This floor parts a robot's aisle and a switchgear cabinet from the valve bay below. Datum: x back from the bulkhead's rear face, y from the cabinet's left face.

- Rear wall at x = 530. Side walls at y = 10 and 1790, with seats 2 deep.
- Steel posts, 40 (x) × 60, pass through at x = 230, y = 180, 900 and 1620.
- Exhaust, 1900 m³/h at 6 m/s or less, rises from a duct (y 230 to 850) into a plenum (x 260 to 530, y 10 to 690).
- Cable glands: M25 at (293, 1130); M20 at (293, 1200), (293, 1280), (415, 1460); M16 at (293, 930), (293, 985), (293, 1045).
- Air unions M12 at x = 225, y = 1080, 1120, 1160, 1200, and at (350, 1180).
- A cable duct takes M4 screws at x = 180, y = 185, 482, 780, 1078, 1375.

Acid fumes below; 12 a year.

The floor is welded to the shell all round and sees fumes from below, so it is polypropylene plate. At 10 mm it holds the threads of glands, unions and duct screws without nuts, which would be hard to reach from the valve bay.

It measures 530 × 1784: the extra 2 mm at each end drop into the side walls' seats. The post holes are 41 × 61, half a millimetre clear all round. That is too tight: posts welded 720 apart can stray by about 2 mm, so the plate as drawn can jam on them, 1.5 short of room. Before it is made, the holes must grow to 46 × 66, 3 clear all round; once the floor is in, the gaps are packed with EPDM foam strip against the fumes.

The exhaust opening is 240 × 450, with corners of 10. It passes 0.528 m³/s through 0.108 m², or 4.9 m/s. A rim of 15 remains to the rear wall and to the plenum's front, where those plates are welded.

A router cuts the outline and openings; the threads are tapped afterwards.

The model, in FreeCAD:

```python
"""Aisle floor. Here x = 0 is the cabinet's front face and x runs forward, so the brief's x is -1110 - x; y is as in the brief, and z = 0 is the underside."""

import math
import FreeCAD as App
import Part
from FreeCAD import Vector

DEPTH = 1650
WIDTH = 1800
WALL = 10
LEFT = WALL
RIGHT = WIDTH - WALL
REAR = WALL - DEPTH
MIDDLE = WIDTH / 2
REBATE = 2
SPAN = (LEFT - REBATE, RIGHT + REBATE)
TUBE_W = 40
TUBE_H = 60
POST_X = -1340
POST_Y = (180, MIDDLE, 1620)
PARTITION_X = -1100
AISLE_X = -1360
DIVIDER_Y = 690
DRY_X, CABINET_X = PARTITION_X - WALL, AISLE_X - WALL
DUCT_Y = (230, 850)
HOSE_RISER_Y = 1105
MOUNT_T = 3
TERMINAL_H = 30
TERMINAL_X = CABINET_X - MOUNT_T - TERMINAL_H
FLOOR_GLANDS = {"island": (20, (-1525, 1460)), "left console": (20, (TERMINAL_X, 1280)), "right console": (20, (TERMINAL_X, 1200)),
                "power": (25, (TERMINAL_X, 1130)), "bath sensors": (16, (TERMINAL_X, 1045)), "leak sensors": (16, (TERMINAL_X, 985)),
                "table sensors": (16, (TERMINAL_X, 930))}
AISLE_DUCT_L = 1220
AISLE_DUCT_AT = (-1290, 780)
AIR_UNIONS_AT, PURGE_AT = [(-1335, HOSE_RISER_Y + y) for y in (-25, 15, 55, 95)], (-1460, 1180)  # four unions for the air lines to the robot and the bath's lid, and one for the cabinet's purge


def rect(u0, u1, v0, v1, r=0):
    """A rectangle between limits, as thick as the floor."""
    return window(((u0 + u1) / 2, (v0 + v1) / 2), (abs(u1 - u0), abs(v1 - v0)), r)


def window(at, size, r=0, grow=0):
    """A rectangle about a middle, grown all round, as thick as the floor."""
    w, h = size[0] + 2 * grow, size[1] + 2 * grow
    box = Part.makeBox(w, h, WALL, Vector(at[0] - w / 2, at[1] - h / 2, 0))
    if r:
        box = box.makeFillet(r, [e for e in box.Edges if e.BoundBox.ZLength > WALL / 2])
    return box


def circles(d, points):
    return [Part.makeCylinder(d / 2, WALL, Vector(u, v, 0)) for u, v in points]


def shifted(points, by):
    return [(u + by[0], v + by[1]) for u, v in points]


def spaced(length):
    """Fixing holes along a rail or duct about its middle, 15 from the ends and at most 400 apart."""
    gaps = math.ceil(length / 400)
    return [(round((length - 30) * (k / gaps - 0.5)), 0) for k in range(gaps + 1)]


def upright(points):
    return [(v, u) for u, v in points]


def gland_holes(glands):
    return [hole for d, at in glands.values() for hole in circles(d, [at])]


def post_holes():
    return [window((POST_X, y), (TUBE_W, TUBE_H), 3, 0.5) for y in POST_Y]


floor = rect(REAR, DRY_X, *SPAN)
holes = post_holes()
holes.append(rect(REAR + 15, CABINET_X - 15, DUCT_Y[0], DIVIDER_Y - 10, 10))  # from the duct up into the plenum
holes += gland_holes(FLOOR_GLANDS)
holes += circles(12, [*AIR_UNIONS_AT, PURGE_AT])
holes += circles(4, shifted(upright(spaced(AISLE_DUCT_L)), AISLE_DUCT_AT))

result = floor.cut(holes)
Part.show(result)
```
